Each rear arm of a spraying drone carries two antennas at one spot, one pointing up and one down. This part holds one of them.
- The arm is a 40 mm aluminium tube. It has a 6.2 mm cable hole on top and another below, and no other holes may be added.
- Each antenna has a hollow M6 stud, 8 mm long, with its cable inside. The bases are 28 and 18 mm across, and the antennas weigh 30 and 16 g.
- The antenna's base sits 45 mm from the tube's axis.
- The cable goes from the stud into the tube and must not be exposed to branches.
- A rotor's tips pass 41 mm further out along the arm, so nothing may slide or shake loose.
- Rain, sun, pesticide.
- Four a drone, 16,000 a year.

Two antennas back to back suggest two like halves that clamp the tube between them, so one mould makes all 16,000. Each half has a clearance hole on one side and a screw boss on the other, 28 mm from the axis. Turned over, the hole of one meets the boss of the other. Two tapping screws close the pair and the tube needs no new hole.

The halves stop 0.25 mm short of the tube's axis, so they grip before they touch. Each bears on the tube over 30 mm.

A hollow tower, 25 mm across at its foot, rises to the antenna's base. The cable runs inside it, and there is room to fit the stud's nut from below before the half goes onto the arm. The roof is 3 mm thick, which leaves 5 mm of stud for nut and thread. The nut takes medium thread locker, since nylon creeps under it and a plain nut would then shake loose. The clamp itself creeps too, though glass-filled nylon does so less than plain, and it has grip to spare. With only 100 N left in each of the two screws, and friction of 0.2 on both halves, it takes 2 × 200 × 0.2 = 80 N to slide it, and the pair with its antennas weighs about 1 N.

Rain and spray creep in at the split. Without a drain they stand in the tower of the half that points down, up to 6 mL round the nut and the cable. So a 4 mm hole goes through the roof, 9 mm from the stud's axis. That is at the edge of the 18 mm base, which points down and leaves the outer half of the hole open, 2 mm wide. On the half that points up, the 28 mm base covers the whole hole and keeps the rain out. The halves thus stay alike, and the mould forms the hole with no drilling. Outside it, 0.9 mm of the tower's wall is left.

The model, in CadQuery:

```python
"""Antenna clamp. One of two like halves: its screw goes into the other's boss."""

import math
import cadquery as cq


def tan(angle):
    return math.tan(math.radians(angle))


ARM_D = 40
SPLIT = 0.25  # each half of a clamp stops this far short of the tube's axis
MAST_TOP = 45
MAST_SCREW = 28


def outline(length, width, r=0):
    """A sketch of the rectangle, its corners rounded."""
    sketch = cq.Sketch().rect(length, width)
    return sketch.vertices().fillet(r) if r > 0 else sketch


def slab(length, width, z0, z1, draft, r=0):
    """The rectangle extruded from z0 to z1, narrowing by the draft."""
    by = 2 * (z1 - z0) * tan(draft)
    foot = outline(length, width, r)
    top = outline(length - by, width - by, r).moved(cq.Location((0, 0, z1 - z0)))
    return cq.Workplane("XY", origin=(0, 0, z0)).placeSketch(foot, top).loft(ruled=True)


def peg(at, d, length, draft=0):
    """A round boss, pin or hole that starts at its full diameter."""
    return cq.Workplane("XY", origin=at).circle(d / 2).extrude(length, taper=draft)


def arm_bore(x0, x1):
    return cq.Workplane("YZ", origin=(x0, 0, 0)).circle(ARM_D / 2).extrude(x1 - x0)


result = (
    cq.Workplane("YZ", origin=(-16, 0, 0))
    .circle(ARM_D / 2 + 3)
    .extrude(32)
    .intersect(slab(30, 60, SPLIT, 30, 1))
    .union(slab(16, 2 * (MAST_SCREW + 6), SPLIT, 4, 2, 4))
    .union(peg((0, 0, 10), 25, MAST_TOP - 10, draft=1))
    .union(peg((0, -MAST_SCREW, 4), 8, 6, draft=1))
    .cut(arm_bore(-20, 20))
    .cut(peg((0, 0, 10), 20, MAST_TOP - 13, draft=1))
    .cut(peg((0, 0, MAST_TOP - 4), 6.2, 5))
    .cut(peg((0, MAST_SCREW, 0), 3.9, 5, draft=1))
    .cut(peg((0, -MAST_SCREW, 0), 2.8, 10))
    .cut(peg((9, 0, MAST_TOP - 4), 4, 5))  # drain: half open beside the lower antenna's 18 mm base, covered by the upper one's 28 mm base
)
```
